A gripper hangs from its robot by one flange on top of a 133 mm round column. The wrist above follows ISO 9409-1-250: twelve places every 30 degrees on a 250 mm circle, eleven with M12 threads and one for a 12 mm pin. A separate centring ring, which enters the wrist's recess, is pressed into the flange with a spigot 85 mm across and 9 mm long. The robot's motion brings the hanging load to 5.7 kN, with a tilting moment of 1.1 kN m. Long keys must also pass down through the screw holes to fixings on the same circle below. Yearly need: 60.

The wrist pattern sets most of this part. I choose a disc 280 mm across, which leaves 15 mm outside the screw circle, in 13 mm S235. At the column's edge the pull peaks at 5,700 / 418 + 1,100,000 / (π × 66.5²) = 93 N/mm. As a plain cantilever of 58.5 mm to the screws, the disc works at 193 MPa, under its 235 MPa yield.

The disc is laser-cut with stock on the wrist face. After the column is welded on, that face is turned flat and the seat for the centring ring is bored in the same chucking, so seat and face are square to each other.

The seat is 85 mm across and 10 mm deep, 1 mm deeper than the spigot, so the ring always lands on the face. An 80 mm hole continues below it.

Eleven 13.5 mm holes clear the M12 screws and let a 10 mm hexagon key through. The twelfth place is a 12 mm hole for the pressed pin. Seat and pin hole have 0.5 mm chamfers.

CAD program (build123d, mm):

```python
"""Top flange."""

import math
from build123d import *

CLEAR = {4: 4.5, 6: 6.6, 8: 9, 10: 11, 12: 13.5}
LEAD_IN = 0.5
FLANGE_D, FLANGE_T, WRIST_CIRCLE, WRIST_PLACES = 280, 13, 250, 12
FLANGE_HOLE, FLANGE_BORE, FLANGE_BORE_DEPTH = 80, 85, 10
WRIST_PIN_D = 12
WRIST_PIN_PLACE = 3
LOW = (Align.CENTER, Align.CENTER, Align.MIN)


def polar(d, count, start=0):
    return [(d / 2 * math.cos(a), d / 2 * math.sin(a)) for a in (math.radians(start + 360 * k / count) for k in range(count))]


WRIST_PIN = polar(WRIST_CIRCLE, WRIST_PLACES)[WRIST_PIN_PLACE]
WRIST_HOLES = [hole for hole in polar(WRIST_CIRCLE, WRIST_PLACES) if hole != WRIST_PIN]

with BuildPart() as flange:
    Cylinder(FLANGE_D / 2, FLANGE_T, align=LOW)
    with Locations((0, 0, FLANGE_T)):
        CounterBoreHole(FLANGE_HOLE / 2, FLANGE_BORE / 2, FLANGE_BORE_DEPTH)
    with Locations(WRIST_PIN):
        Hole(WRIST_PIN_D / 2)
    mouths = flange.faces().sort_by(Axis.Z)[-1].inner_wires().edges()
    chamfer(mouths, LEAD_IN)
    with Locations(*WRIST_HOLES):
        Hole(CLEAR[12] / 2)

result = flange.part
```
